This part joins the end of a tie bar to the flat side of a table leg.

- Bar: square steel tube, 50 mm outside, centred on the joint. It is closed at both ends by these parts and heated when they are joined, so its air must be able to escape.
- Leg: a flat face 200 mm wide, with two M12 threads on the vertical centre line, 52 mm above and below the bar's axis.
- Bolts are driven in alongside the bar, with washers 24 mm in diameter.
- Load at the leg's face, when one foot of the table is off the floor: 390 N·m of bending in the vertical plane, or 480 N·m of twist.
- Indoor use, coated with the bar.
- Yearly need: 2,400.

The joint needs a flat plate, so I laser-cut it from S235 with all its holes and weld it to the bar.

Thickness follows from bending between bolt and bar. One bolt pulls, while the plate bears on the leg at the bar's far edge, 52 + 25 = 77 mm away. The bolt's pull is 390,000 / 77 = 5,065 N, 27 mm from the bar's near edge. On a plate 62 mm wide and 8 mm thick that gives 5,065 × 27 / 661 = 207 MPa, below the yield of 235 MPa. A 6 mm plate would reach 368 MPa, well above it.

The 62 mm width leaves a 6 mm land for the weld on each side of the bar. The 140 mm height leaves 11 mm of metal beyond the bolt holes. These are 13.5 mm, so that four legs and four bars still go together when slightly out of place. The washers stay 15 mm clear of the bar. A 10 mm hole in the middle vents the tube.

The model, in OpenSCAD:

```openscad
// Flange.

$fn = 96;

vent_d = 10;  // vents each welded bar
flange_w = 62;
flange_h = 140;
flange_t = 8;  // thick enough to carry a corner whose foot is off the floor
flange_r = 4;
bolt_hole = 13.5;
bolt_span = 104;

eps = 0.01;

module hole(diameter) {
    translate([0, 0, -eps])
        cylinder(d = diameter, h = flange_t + 2 * eps);
}

difference() {
    linear_extrude(flange_t)
        offset(r = flange_r)
            square([flange_w - 2 * flange_r, flange_h - 2 * flange_r], center = true);

    for (way = [-1, 1])
        translate([0, way * bolt_span / 2, 0])
            hole(bolt_hole);

    hole(vent_d);
}
```
